- Casing of a furnace's hinged lid, about 30 kg complete; 40 a year.
- Datum: x from the middle, y rearward, h up from the parting plane. With two 1.21 mm end sheets it must match a lower half of 900 × 500 mm.
- Rear: hinges, M5 at x 0 and ±355, each ±15, h 18; 20 mm cable glands at x ±375, h 120; M4 earth studs at x −320 and −290, h 70. Cooling air leaves here.
- Front: latch keepers, M3 at x ±321, each ±6.5, h 13; handle, M6 at x ±80, h 52.
- At h 3 it lands on bumpers (x ±243, y 235.5) and presses a switch (x −90, y −235.5).
- Brackets on both long walls, x ±136 and ±408, carry the fibre's liner.
- Terminals and thermocouples lie within x ±305, y ±30, up to h 193. They need access from above, under a cover screwed at x 0 and ±330, y ±64.

One folded sheet makes front, top and rear, so the casing's only seams are at its end sheets. It is DC01, 1.21 mm, laser-cut and bent, which needs no tooling at 40 a year.

The sheet is 897.6 mm long, and the two end sheets bring it to 900. Its top stands at h 235, which leaves 41 mm over the thermocouple blocks for their wires. The long upper edges are bevelled by 30 mm.

Both lower edges turn in by 26 mm at h 3. These rims stiffen the open side, and give the bumpers and the switch a flat face to meet.

An opening of 680 × 110 mm in the top uncovers every terminal and thermocouple, so a wire can be changed with the fibre in place. Air leaves by 37 upright slots of 70 × 5 mm in the rear wall, about 127 cm² in all.

The sheet would hold only 1.5 turns of an M5 thread or 2.4 of an M3, so hinge and keeper holes are sized for press nuts.

The part in FreeCAD (millimetres):

```python
"""Lid shell."""

import math
import FreeCAD as App
import Part
from FreeCAD import Vector

SHELL_T = 1.21
BEND_R = 2
CLEAR = {3: 3.4, 4: 4.5, 5: 5.5, 6: 6.6, 8: 9, 10: 11}
CLINCH_HOLE = {3: 4.2, 4: 5.4, 5: 6.4, 6: 8.7}
FURNACE_L, FURNACE_D, CHAMFER, CHAMFER_R = 900, 500, 30, 12
LOOP_XS = (-375, 375)
LOOP_H = 120
RIM_H = 3
RIM_W = 26
LID_H = 235
HINGE_XS = (-355, 0, 355)
HINGE_HOLES, HINGE_HOLE_H = (-15, 15), 18
ANCHOR_PILOT = 3.2  # for the 4.2 mm tapping screws of the top's cover
LID_COVER = dict(at=[(0, 0)], w=680, h=110, screws=[(x, y) for x in (-330, 0, 330) for y in (-64, 64)])
LATCH_XS = (-321, 321)
KEEPER_H = 13
KEEPER_HOLES = (-6.5, 6.5)
HANDLE_H = 52
HANDLE_HOLES = (-80, 80)
SHELL_EARTHS = [(320, 70), (-320, 70)]
LINER_BONDS = [(290, 70), (-290, 70)]  # each liner's earth wire has a stud of its own in the shell
Z = Vector(0, 0, 1)


def outline(points):
    """A closed outline; a third number rounds that corner."""
    spots = [Vector(p[0], p[1], 0) for p in points]
    corners = []
    for point, last, spot, following in zip(points, spots[-1:] + spots[:-1], spots, spots[1:] + spots[:1]):
        if len(point) > 2:
            radius = point[2]
            back, ahead = (last - spot).normalize(), (following - spot).normalize()
            half = back.getAngle(ahead) / 2
            trim = radius / math.tan(half)
            middle = spot + (back + ahead).normalize() * (radius / math.sin(half) - radius)
            corners.append((spot + back * trim, middle, spot + ahead * trim))
        else:
            corners.append((spot,))
    edges = []
    for corner, following in zip(corners, corners[1:] + corners[:1]):
        if len(corner) > 1:
            edges.append(Part.Arc(*corner).toShape())
        edges.append(Part.LineSegment(corner[-1], following[0]).toShape())
    return Part.Face(Part.Wire(edges))


def folded(line, t):
    """The section of bent sheet. The metal lies left of the line; a third number is that bend's inside radius."""
    spots = [Vector(p[0], p[1], 0) for p in line]
    ways = [(b - a).normalize() for a, b in zip(spots, spots[1:])]
    near, far = [], []
    for point, spot, before, after in zip(line, spots, ways[:1] + ways, ways + ways[-1:]):
        other = spot + Z.cross(before + after) * (t / (1 + before.dot(after)))
        radius, turn = point[2] if len(point) > 2 else BEND_R, before.cross(after).z
        near.append((spot.x, spot.y) + ((radius + t * (turn > 0),) if abs(turn) > 1e-6 else ()))
        far.append((other.x, other.y) + ((radius + t * (turn < 0),) if abs(turn) > 1e-6 else ()))
    return outline(near + far[::-1])


def both_sides(half):
    """A line that is symmetric about u = 0, from its second half."""
    return [(-p[0], *p[1:]) for p in half[::-1]] + half


def circles(points, d):
    return [Part.Face(Part.Wire(Part.makeCircle(d / 2, Vector(x, y, 0)))) for x, y in points]


def rectangles(points, w, h, radius):
    corners = [(-w / 2, -h / 2), (w / 2, -h / 2), (w / 2, h / 2), (-w / 2, h / 2)]
    return [outline([(x + u, y + v, radius) for u, v in corners]) for x, y in points]


def slots(points, length, width):
    """Upright slots with round ends."""
    r, straight = width / 2, (length - width) / 2
    faces = []
    for x, y in points:
        low, high = y - straight, y + straight
        faces.append(Part.Face(Part.Wire([
            Part.LineSegment(Vector(x + r, low, 0), Vector(x + r, high, 0)).toShape(),
            Part.Arc(Vector(x + r, high, 0), Vector(x, high + r, 0), Vector(x - r, high, 0)).toShape(),
            Part.LineSegment(Vector(x - r, high, 0), Vector(x - r, low, 0)).toShape(),
            Part.Arc(Vector(x - r, low, 0), Vector(x, low - r, 0), Vector(x + r, low, 0)).toShape(),
        ])))
    return faces


def level(z):
    return App.Placement(Vector(0, 0, z), App.Rotation())


def wall(y):
    """The plane (x, z) at y; it looks to the front."""
    return App.Placement(Vector(0, y, 0), App.Rotation(Vector(1, 0, 0), 90))


def through(faces, plane, reach=4):
    """Solids to cut out, so far to either side of the plane."""
    return [
        face.translated(Vector(0, 0, -reach)).extrude(Vector(0, 0, 2 * reach)).transformed(plane.toMatrix())
        for face in faces
    ]


def cover_screws(cover):
    return [(x + u, y + v) for x, y in cover["at"] for u, v in cover["screws"]]


def openings(cover, plane):
    """The openings that a cover shuts, with the pilot holes of its screws."""
    return through(
        rectangles(cover["at"], cover["w"], cover["h"], 6) + circles(cover_screws(cover), ANCHOR_PILOT), plane
    )


def trough_line(high, flange):
    """The outside of a wrapper that stands on v = 0, with chamfers below and flanges turned in above."""
    half = FURNACE_D / 2
    return both_sides([(half - CHAMFER, 0, CHAMFER_R), (half, CHAMFER, CHAMFER_R), (half, high, BEND_R), (half - flange, high)])


def shell_line(high):
    return [(p[0], high - p[1], *p[2:]) for p in trough_line(high - RIM_H, RIM_W)][::-1]


def hinge_holes():
    return [(x + u, HINGE_HOLE_H) for x in HINGE_XS for u in HINGE_HOLES]


def keeper_holes():
    return [(x + u, KEEPER_H) for x in LATCH_XS for u in KEEPER_HOLES]


# the section's x, y and z become y, z and x
side = App.Placement(Vector(0, 0, 0), App.Rotation(Vector(1, 1, 1), 120))
shell = through([folded(shell_line(LID_H), SHELL_T)], side, FURNACE_L / 2 - SHELL_T)[0]

front, rear = wall(-FURNACE_D / 2), wall(FURNACE_D / 2)
holes = through(circles(keeper_holes(), CLINCH_HOLE[3]), front)
holes += through(circles([(x, HANDLE_H) for x in HANDLE_HOLES], CLEAR[6]), front)
holes += through(circles(hinge_holes(), CLINCH_HOLE[5]), rear)
holes += through(circles([(x, LOOP_H) for x in LOOP_XS], 20.4), rear)
holes += through(circles([SHELL_EARTHS[1], LINER_BONDS[1]], 4), rear)
holes += openings(LID_COVER, level(LID_H))
holes += through(slots([(16 * k, 150) for k in range(-18, 19)], 70, 5), rear)  # air outlet

result = shell.cut(holes)
Part.show(result)
```
